Mount for a small servo motor that drives a toothed belt inside a robot's elbow. Datum: the motor's flange face and shaft axis.

- Motor: 60 mm square frame, 1.65 kg, pilot Ø50 x 3, four M4 screws on Ø70 that come from the motor's side through a 7 mm flange and are 12 long.
- Casting: a milled pad parallel to the shaft, 46 below the axis, 114 wide, from 60 behind the flange face to 10 in front of it.
- The pad has two M6 threads, 28 behind the flange face and 41 to either side of the axis.
- To tension the belt, the motor must shift 2 mm each way along the line of those threads, then be locked.
- The belt pulls along that same line with up to 330 N.
- The pulley starts 13.5 in front of the flange face; keep everything else within 10.
- Yearly need: 120.

The motor's face stands square to the pad, so one bend in a steel sheet joins them. S235, 4.76 thick, is laser-cut, bent to a 5 mm inner radius, tapped and zinc-plated. The M4 screws reach 5 mm past the motor's flange, so they can thread straight into the sheet, and it stays well inside the 10 mm before the pulley.

The upright has a 50.4 hole for the pilot. The foot runs back under the motor, where the pad is. At 104 wide it takes both M6 screws beside the motor's 60 mm body, so they can be reached with the motor in place.

Their holes are slots, 6.6 wide and 4 longer than wide, along the direction of tension. Friction locks them: two M6 at 9 kN each give 2 × 9 × 0.15 = 2.7 kN against the belt's 0.33. Each needs a plain washer, 12 across and 1.6 thick: over the slot a bare head bears on only 13 mm², and at 700 N/mm² it would sink into the S235. The washer bears on 52 mm², at 170 N/mm², and still clears the motor. The belt pulls in the upright's own plane, where the sheet is stiffest.

The part in CadQuery (millimetres):

```python
"""Motor angle, drawn where it sits in the elbow.

The motor's flange face is at x = 202, and its shaft points along +x at y = 8, z = 41.67.
The pad is at y = -38, so the brief's "up" is +y; the belt is tensioned along z.
"""

from math import sqrt
import cadquery as cq

ELBOW_RISE = 110
CLEARANCE = 6.6  # M6
MOTOR_PILOT, MOTOR_CIRCLE, MOTOR_SCREW = 50, 70, 4
ROLL_CENTRES = 68.8
PAD_Y = -38
PLATE_SHEET, ANGLE_R = 4.76, 5  # thickness and inner bend radius
ROLL_MOTOR_X, ROLL_MOTOR_Y = 202, 8
ROLL_MOTOR_Z = ELBOW_RISE - sqrt(ROLL_CENTRES ** 2 - ROLL_MOTOR_Y ** 2)
ANGLE_W, ANGLE_X, ANGLE_TOP = 52, 160, 44
ANGLE_BOLTS = ((ROLL_MOTOR_Z - 41, 174), (ROLL_MOTOR_Z + 41, 174))  # (z, x)
TENSION = 4  # travel that the slots give to tighten the belt

face = ROLL_MOTOR_X + PLATE_SHEET
outer_r = ANGLE_R + PLATE_SHEET

angle = (
    cq.Workplane("XY", origin=(0, 0, ROLL_MOTOR_Z))
    .moveTo(ANGLE_X, PAD_Y)
    .lineTo(face - outer_r, PAD_Y)
    .tangentArcPoint((face, PAD_Y + outer_r), relative=False)
    .lineTo(face, ANGLE_TOP)
    .lineTo(ROLL_MOTOR_X, ANGLE_TOP)
    .lineTo(ROLL_MOTOR_X, PAD_Y + outer_r)
    .tangentArcPoint((face - outer_r, PAD_Y + PLATE_SHEET), relative=False)
    .lineTo(ANGLE_X, PAD_Y + PLATE_SHEET)
    .close()
    .extrude(ANGLE_W, both=True)
)

slots = (
    cq.Workplane("ZX", origin=(0, PAD_Y, 0))
    .pushPoints(ANGLE_BOLTS)
    .slot2D(TENSION + CLEARANCE, CLEARANCE)
    .extrude(PLATE_SHEET)
)

motor_holes = (
    cq.Workplane("YZ", origin=(ROLL_MOTOR_X, ROLL_MOTOR_Y, ROLL_MOTOR_Z))
    .circle((MOTOR_PILOT + 0.4) / 2)
    .polarArray(MOTOR_CIRCLE / 2, 45, 360, 4)
    .circle(MOTOR_SCREW / 2)
    .extrude(PLATE_SHEET)
)

result = angle.cut(slots).cut(motor_holes)
```
